A conveyor's drive drum turns in a 6002 bearing (15 × 32 × 9) on each side, and each bearing needs holding to the outside of a 2 mm frame plate. That makes 240 housings a year.

Centred on the drum's axis, the plate has a 26 hole and two M4 studs, 45 apart on a level line. The studs stand 18 out of the plate, and their lock nuts take 5 of that. On one side the 15 mm shaft runs right through and on toward a motor, whose bracket leaves a gap 63 high round the axis. The belt loads each bearing with about 100 N across the shaft, at 100 rpm. Indoors, some paper dust; the bearings are sealed.

The plate's hole is smaller than the bearing, so it can serve as one shoulder; the housing only has to provide the seat and the other. I turn it from aluminium bar, 58 across and 12 thick, which clears the bracket by 2.5 above and below and leaves the lock nuts their full 5 of stud.

The seat is 32 across and 9 deep, as deep as the bearing, so the ring is held between plate and shoulder. The outer ring stands still, and a push fit will do. The shoulder is 3 thick with a 27 bore, which touches only the outer ring. At 100 N the seat sees 100 / (32 × 9) = 0.35 MPa.

Seat and mating face are cut in one chucking, so they are square to each other. Two 4.5 holes follow, midway between seat and rim, with 4.25 of metal on either side.

The part in build123d (millimetres):

```python
"""Bearing housing."""

from build123d import *

CLEAR = {3: 3.4, 4: 4.5, 5: 5.5, 6: 6.6}  # clearance holes of metric screws
EDGE = 0.4  # lead-in chamfer of turned pieces
BEARING_D = 32
BEARING_W = 9
HOUSING_D = 58
HOUSING_W = 12
HOUSING_PCD = 45
SUB = Mode.SUBTRACT


def at_z(z):
    """Sketch plane (x, y); it extrudes toward +z."""
    return Plane.XY.offset(z)


def outline(plane, points, radii=None):
    """A polygon; radii rounds its corners, all alike or each by its own."""
    corners = list(zip(points, radii if isinstance(radii, list) else [radii] * len(points)))
    if sum(a[0] * b[1] - b[0] * a[1] for a, b in zip(points, points[1:] + points[:1])) < 0:
        corners.reverse()
    with BuildSketch(plane) as sketch:
        Polygon(*[point for point, _ in corners], align=None)
        for point, radius in corners:
            if radius:
                fillet(sketch.vertices().sort_by_distance((*point, 0))[0], radius)
    return sketch.sketch


def rounds(plane, spots, d):
    with BuildSketch(plane) as sketch:
        with Locations(*spots):
            Circle(d / 2)
    return sketch.sketch


def pierce(sketch, reach=6):
    """Cuts a sketch through the sheet that it lies on."""
    extrude(sketch, amount=reach, both=True, mode=SUB)


def turn(profile, radii=None):
    """Revolves (radius, z) points about the z axis."""
    revolve(outline(Plane.XZ, profile, radii), Axis.Z)


HOUSING_BORE = 27

r, seat = HOUSING_D / 2, BEARING_D / 2
with BuildPart() as housing:
    turn([(seat + EDGE, 0), (r - EDGE, 0), (r, EDGE), (r, HOUSING_W - EDGE), (r - EDGE, HOUSING_W), (HOUSING_BORE / 2, HOUSING_W), (HOUSING_BORE / 2, BEARING_W), (seat, BEARING_W), (seat, EDGE)])
    pierce(rounds(at_z(0), [(-HOUSING_PCD / 2, 0), (HOUSING_PCD / 2, 0)], CLEAR[4]), HOUSING_W)

result = housing.part
```
